The front right corner of a machine needs a housing wall that people walk past and bump into.

Datum: machine's centreline (x), front line (y, positive to the rear), floor (z).
- The top is a separate 2 mm sheet. Its corners in plan are at (570, 210), (815, -55) and (1135, 0), and then it runs back along x = 1135. Its upper face slopes from 1155 at y = 210 to 1058 at y = 0 and on at that slope; behind y = 210 it is level.
- A front apron ends at (570, 210), and the side cladding starts at y = 302.5.
- Keep 130 mm free above the floor for cleaning and feet.

It carries nothing but its own weight and an occasional knock. It will be seen at close range, so the corners should look clean. 150 a year.

Three upright walls follow the edge of the top sheet. Cut singly they would need two long corner seams a metre high, all ground by hand where everyone sees them. I make them from one blank instead, with two upright bends: about 57 degrees at the point and 80 at the side. The flanges described below are bent first, and the punch for the upright bends ends just above them. Their corners need three seams, but each is under 40 mm long and lies underneath. Unfolded it is roughly 1 m square, an easy size for laser and brake.

The sheet is 2 mm DC01, which bends cleanly and takes paint well. The two upright bends brace the walls where they meet, but not the lower edges or the side wall's rear edge. With these left plain, a knock of 200 N at the side wall's lower rear corner, 302 mm from the bend, puts 60 N m into some 300 mm of sheet: about 300 MPa, and DC01 yields at 280 or less, so that the corner stays bent. That is why the lower edges of all three walls have a 30 mm flange turned inward, and the rear edge of the side wall one of 25 mm, with the flanges welded together at the corners. The lower flange and 50 mm of the wall above it have a section modulus of about 500 mm³, so the same knock gives about 120 MPa, and even soft DC01 holds 140. Then no frame is needed behind them.

The upper edges follow the slope 2.7 mm below the top sheet's upper face. That leaves a narrow gap under the 2 mm sheet for a seam, which joins the two before painting. Behind y = 210 the side wall's edge rises from 1152.3 to 1153 at its end, where it touches the sheet. The lower edge is level at 130, and the side wall ends at 302, half a millimetre before the cladding. Feet meet the round of the lower bends, but cleaning hands reach the flanges' cut edges, which are sharp as the laser leaves them: 0.3 mm is brushed off every cut edge before bending and painting. The program draws them square.

CAD program (build123d, mm):

```python
"""Corner right."""

import math
from build123d import *

BACK = (0, 1, 0)
SHEET = 2  # 0.3 mm is brushed off every cut edge of the blank before it is folded and painted; the edges are drawn square
HALF_WIDTH = 1135
SKIRT_Z, DECK_Z = 130, 1155
BED_FRONT = 300
FLANGE, REAR_FLANGE = 30, 25  # turned inward from the lower edges, and from the side wall's rear edge
PROW, RECESS, CHAMFER_Z = (815, -55), (570, 210), 1058  # x, y of the corner housing's point and of the recess


def strip(a, b, reach):
    """The flange that stands on the edge from a to b."""
    a, b = Vector(a), Vector(b)
    return [a, b, b + reach, a + reach]


def fold(faces, metal, t=SHEET, r=None):
    """Sheet metal from the sharp-cornered faces of its skin; `metal` is the side of the first face on which the sheet lies.
    Each face is bent from the first one before it with which it shares an edge. Other shared edges are open corners."""
    r = r or t
    faces = [[Vector(p) for p in face] for face in faces]
    turning = [sum((a.cross(b) for a, b in zip(f, f[1:] + f[:1])), Vector()).normalized() for f in faces]
    edges = [[(a, (b - a).normalized(), (b - a).length) for a, b in zip(f, f[1:] + f[:1])] for f in faces]
    inward = [[n.cross(e) for _, e, _ in es] for n, es in zip(turning, edges)]
    normals = [turning[0] * math.copysign(1, turning[0].dot(Vector(metal)))]
    setback, bends = [[0] * len(f) for f in faces], []
    for j in range(1, len(faces)):
        for i, k, m in ((i, k, m) for i in range(j) for k in range(len(faces[i])) for m in range(len(faces[j]))):
            (a, e, long), (b, f, other) = edges[i][k], edges[j][m]
            ends = sorted(((b - a).dot(e), (b + f * other - a).dot(e)))
            if e.cross(f).length > 1e-6 or e.cross(b - a).length > 1e-3 or min(ends[1], long) - max(ends[0], 0) < 1:
                continue
            onward, leg = -inward[i][k], inward[j][m]
            turn = math.atan2(leg.dot(normals[i]), leg.dot(onward))
            if len(normals) == j:
                normals.append(normals[i] * math.cos(turn) - onward * math.sin(turn))
                setback[i][k] = setback[j][m] = (r + t * (turn > 0)) * math.tan(abs(turn) / 2)
                bends.append((i, k, j, m, turn))
            else:
                setback[i][k] = setback[j][m] = t * math.tan(max(turn, 0) / 2) + 0.2
    flats = []
    for f, ways, backs in zip(faces, inward, setback):
        flats.append([])
        for k, corner in enumerate(f):
            u, v, cos = ways[k - 1], ways[k], ways[k - 1].dot(ways[k])
            flats[-1].append(corner + (u * (backs[k - 1] - cos * backs[k]) + v * (backs[k] - cos * backs[k - 1])) / (1 - cos * cos))
    solids = [Solid.extrude(Face(Wire.make_polygon(f)), n * t) for f, n in zip(flats, normals)]
    for i, k, j, m, turn in bends:
        a, e, n = flats[i][k], edges[i][k][1], normals[i]
        spans = [sorted((flats[p][(q + step) % len(flats[p])] - a).dot(e) for step in (0, 1)) for p, q in ((i, k), (j, m))]
        start, end = a + e * max(s[0] for s in spans), a + e * min(s[1] for s in spans)
        axis = Axis(start + n * (r + t if turn > 0 else -r), n.cross(inward[i][k]) * math.copysign(1, turn))
        solids.append(Solid.revolve(Face(Wire.make_polygon(strip(start, end, n * t))), abs(math.degrees(turn)), axis))
    add(solids[0].fuse(*solids[1:], tol=1e-5))


def between(a, b, u):
    """Height of the line from a to b at u."""
    return a[1] + (b[1] - a[1]) * (u - a[0]) / (b[0] - a[0])


def chamfer_z(y):
    return between((0, CHAMFER_Z), (RECESS[1], DECK_Z), y)


def corner_housing():
    under = lambda y: chamfer_z(y) - SHEET - 0.7
    plan = [(HALF_WIDTH, 0), PROW, RECESS]
    wall = lambda a, b: [(*a, SKIRT_Z), (*b, SKIRT_Z), (*b, under(b[1])), (*a, under(a[1]))]
    side = [(HALF_WIDTH, y, z) for y, z in ((0, SKIRT_Z), (0, under(0)), (RECESS[1], under(RECESS[1])), (BED_FRONT + 2, DECK_Z - SHEET), (BED_FRONT + 2, SKIRT_Z))]
    # The lower flanges are mitred where the walls meet; all their corners are welded
    foot = [Vector(x, y, SKIRT_Z) for x, y in [(HALF_WIDTH, BED_FRONT + 2), *plan]]
    inward = [(b - a).normalized().cross(Vector(0, 0, 1)) for a, b in zip(foot, foot[1:])]
    inner = [p + (m + n) * (FLANGE / (1 + m.dot(n))) for p, m, n in zip(foot, inward[:1] + inward, inward + inward[-1:])]
    flanges = [[a, b, d, c] for a, b, c, d in zip(foot, foot[1:], inner, inner[1:])]
    fold([wall(*plan[:2]), wall(*plan[1:]), side, *flanges, strip(*side[3:], (-REAR_FLANGE, 0, 0))], BACK)


with BuildPart() as part:
    corner_housing()

result = part.part
```
